- Job: holds the 24 cells of a satellite's battery, keeps them at one temperature and carries them through launch.
- Cells: size 18650, 18.5 mm across in their sleeves and 65 mm long, in six columns and four rows at 20 mm pitch, to suit the bus bars. They are bonded in, and must stand proud at both ends for welding.
- Datum: centre of the cell field, x along the rows of six.
- A cover of 132 x 116 mm with 6 mm corners closes each end, with M3 screws at (0, ±52).
- M4 tie screws run through the whole pack at (±60, ±52).
- Two pairs of 1 mm leads pass from end to end at (0, ±42).
- Load: 1.1 kg of cells at 20 g, 220 N.
- Vacuum, so no air carries heat away.
- Six a year.

In vacuum metal must even out the cells' temperature, so they sit in a solid block of 6061-T6 instead of a frame. At six a year it is milled and drilled from plate.

The bores are 18.75 mm, which leaves 0.125 mm round a cell for adhesive. At 20 mm pitch the webs between them are 1.25 mm at their thinnest, below the chamfered mouths. The block is 60 mm high, so each cell stands out 2.5 mm at both ends, where the bus bars are welded on.

The outline matches the covers. The long tie holes are 4.5 mm and drilled from both ends, so that they meet in the middle without wandering. Two 6 mm holes take the leads. M3 threads at each end let the pack be shut by itself before it is mounted.

The price is mass: 512 cm³, or 1.4 kg, more than the cells weigh. The block is anodised black.

The cell bores and lead holes have a 0.3 mm chamfer at both ends, because sharp mouths could cut into the insulation. If they cut through that of any two cells or leads at different voltages, the block shorts the battery. All 52 mouths are chamfered before anodising, which still leaves 0.65 mm of web at the surface.

The model, in CadQuery:

```python
"""Battery block."""

import cadquery as cq

PITCH = {2: 0.4, 3: 0.5, 4: 0.7, 5: 0.8, 6: 1, 6.35: 0.907, 8: 1.25, 10: 1}
TAP_DRILL = {2: 1.6, 3: 2.5, 4: 3.3, 5: 4.2, 6: 5, 6.35: 5.5, 8: 6.8, 10: 9}
CLEAR = {2: 2.4, 3: 3.4, 4: 4.5, 5: 5.5, 6: 6.6}
WIRE_HOLE = 6
TRAY_L = 132
TRAY_W = 116
TRAY_R = 6
TRAY_SCREWS = [(x, y) for x in (-60, 60) for y in (-52, 52)]
CELL_BORE = 18.75
CELL_GRID = 20
CELL_COLUMNS = 6
CELL_ROWS = 4
BATTERY_H = 60
SENSE_Y = 42
MOUTH_CHAMFER = 0.3
PACK_SCREWS = [(0, -52), (0, 52)]

SIDES = (1, -1)


def tap(body, face, spots, d, depth):
    """Blind threads, drilled three pitches deeper."""
    body = body.faces(face).workplane().pushPoints(spots).hole(d, depth)
    return body.faces(face).workplane().pushPoints(spots).hole(TAP_DRILL[d], depth + round(3 * PITCH[d], 1))


block = (
    cq.Workplane("XY")
    .box(TRAY_L, TRAY_W, BATTERY_H, centered=(True, True, False))
    .faces(">Z").workplane()
    .rarray(CELL_GRID, CELL_GRID, CELL_COLUMNS, CELL_ROWS)
    .hole(CELL_BORE)
    .faces(">Z").workplane()
    .pushPoints([(0, s * SENSE_Y) for s in SIDES])
    .hole(WIRE_HOLE)  # for the balancing leads
    .faces("<Z or >Z").edges("%CIRCLE")
    .chamfer(MOUTH_CHAMFER)  # spares the insulation of cells and leads
    .edges("|Z and (<X or >X)")
    .fillet(TRAY_R)
    .faces(">Z").workplane()
    .pushPoints(TRAY_SCREWS)
    .hole(CLEAR[4])
)
for face in (">Z", "<Z"):
    block = tap(block, face, PACK_SCREWS, 3, 9)

result = block
```
